Design a panel that closes the opening between the two rear bridge tubes of a field robot and carries its 85 × 45 mm type plate.

Both tubes are 50 mm square and run across between side pods that are 820 mm apart. Datum is the middle of the lower tube's front face, at the tube's axis. The upper tube's axis is 300 mm higher, with its front face in the same plane. M8 nuts are set in the lower tube's front face at 360 mm each way, and in the upper tube's top face at 360 mm each way, 25 mm behind the front. Their flanges stand 1.5 mm proud.

Crop passes below, so stay within 50 mm under the datum. The panel carries only itself and the type plate, in rain and mud. Ten a year.

With no load to carry, 2 mm 5052 sheet is enough; it does not rust where a stone chips the paint. It is laser-cut, folded once and powder coated in lime.

The fold is the main choice. A 45 mm lip lies on top of the upper tube, so the panel hangs there while the screws go in, and its upper edge is stiff. The width of 816 mm leaves 2 mm at each pod. The lower edge ends 38 mm under the datum, and the lowest 58 mm of the panel is narrowed to 768 mm. The narrow part ends 20 mm above the datum and the lower tube's top is at 25 mm, so the full width laps the tube by 5 mm and closes the opening. A narrow part 68 mm high would end 5 mm above the tube, and leave a slot 5 mm high and 24 mm wide at each side.

Two screws go through the face and two through the lip. Four nuts in two tubes never line up exactly, so the holes are 10 mm for M8.

The part in CadQuery (millimetres):

```python
"""Green plate. Origin in the middle of its lower edge; its lip lies on the upper crossbar."""

import cadquery as cq

SKIN, SKIN_R = 2, 2  # aluminium sheet and its inside bend radius
CLEAR = {3: 3.4, 4: 4.5, 5: 5.5, 6: 6.6, 8: 9, 10: 11, 12: 12.3, 16: 16.3, 22: 22.3}
RIVET_FLANGE = 1.5
BAR = 50
BAR_Z = (790, 1090)
GREEN_W, GREEN_FOOT_W, GREEN_Z0, GREEN_NOTCH_Z, GREEN_LIP, GREEN_SCREW_X = 816, 768, 752, 810, 45, 360  # the notches end 5 mm below the lower tube's top


def screw_holes(plane, origin):
    """Cutters for the pair of screw holes, through the sheet from a plane."""
    return (
        cq.Workplane(plane, origin=origin)
        .rarray(2 * GREEN_SCREW_X, 1, 2, 1)
        .circle((CLEAR[8] + 1) / 2)
        .extrude(-SKIN)
    )


top = BAR_Z[1] + BAR / 2 + RIVET_FLANGE + SKIN - GREEN_Z0

plate = (
    cq.Workplane("YZ")
    .polyline([(GREEN_LIP, top), (0, top), (0, 0), (SKIN, 0), (SKIN, top - SKIN), (GREEN_LIP, top - SKIN)])
    .close()
    .extrude(GREEN_W / 2, both=True)
    .edges(cq.selectors.NearestToPointSelector((0, 0, top)))
    .fillet(SKIN_R + SKIN)
    .edges(cq.selectors.NearestToPointSelector((0, SKIN, top - SKIN)))
    .fillet(SKIN_R)
)

notches = (
    cq.Workplane("XZ")
    .rarray(GREEN_W, 1, 2, 1)
    .rect(GREEN_W - GREEN_FOOT_W, 2 * (GREEN_NOTCH_Z - GREEN_Z0))
    .extrude(-SKIN)
    .edges("|Y")
    .fillet(4)
)

result = (
    plate.cut(notches)
    .cut(screw_holes("XZ", (0, 0, BAR_Z[0] - GREEN_Z0)))
    .cut(screw_holes("XY", (0, SKIN + RIVET_FLANGE + BAR / 2, top)))
)
```
